Design the top rim of a round hose basket on a lifting robot. Hoses rise out past its inner edge, and fitters will lean on it, so reckon with 200 N down at any point.

Measured from the basket's axis and floor: eight uprights, each 6 mm thick and 40 mm wide, end at a height of 290 mm. They stand 45 degrees apart, with their outer faces at 612 mm radius. The rim rests on their ends and ties them together. Inside, the hoses need everything up to 590 mm radius; outside, stop at 650 mm. One rim per machine, six machines a year, used indoors.

A flat ring laid on the uprights' ends does the job: 12 mm S235 plate, 598 mm inside radius and 638 mm outside, laser-cut, rounded along its curved edges, welded on and painted. Rolling a 40 mm wide bar on edge to this radius would need heavy rolls and would distort it. Cutting gives the shape directly.

I split it into two equal halves. Half rings nest inside one another on the sheet, where a full ring would leave a disc of 1.2 m in its middle. Each half ends over the middle of an upright, so the joints are supported.

The 40 mm width covers the uprights with 8 mm to spare inside and 26 mm outside, which keeps the hoses' room free. Between uprights the span is about 481 mm. As a straight bar with rounded edges and fixed ends, 200 N bends it 200 x 481³ / (192 x 210,000 x 5,650) = 0.1 mm, so a fitter leaning on it does no harm.

The square edges that the laser leaves would chafe the hoses and can cut a fitter's hands. So all four curved edges of each half are rounded to 2 mm, before it is welded on, while the lower ones are easy to reach. Inside the uprights 6 mm of the underside stays flat for the weld.

CAD program (CadQuery, mm):

```python
"""Basket hoop: one of its two equal halves, about the basket's axis. Z = 0 is its underside, 290 above the basket's floor."""

import cadquery as cq

BASKET_R = 612
HOOP_T = 12
EDGE_R = 2  # for the hoses and the fitters' hands

outer_r = BASKET_R + 26
inner_r = BASKET_R - 14

result = (
    cq.Workplane("XY")
    .moveTo(outer_r, 0)
    .threePointArc((0, outer_r), (-outer_r, 0))
    .lineTo(-inner_r, 0)
    .threePointArc((0, inner_r), (inner_r, 0))
    .close()
    .extrude(HOOP_T)
    .edges("%CIRCLE")
    .fillet(EDGE_R)  # the ends stay square, as they butt on the other half
)
```
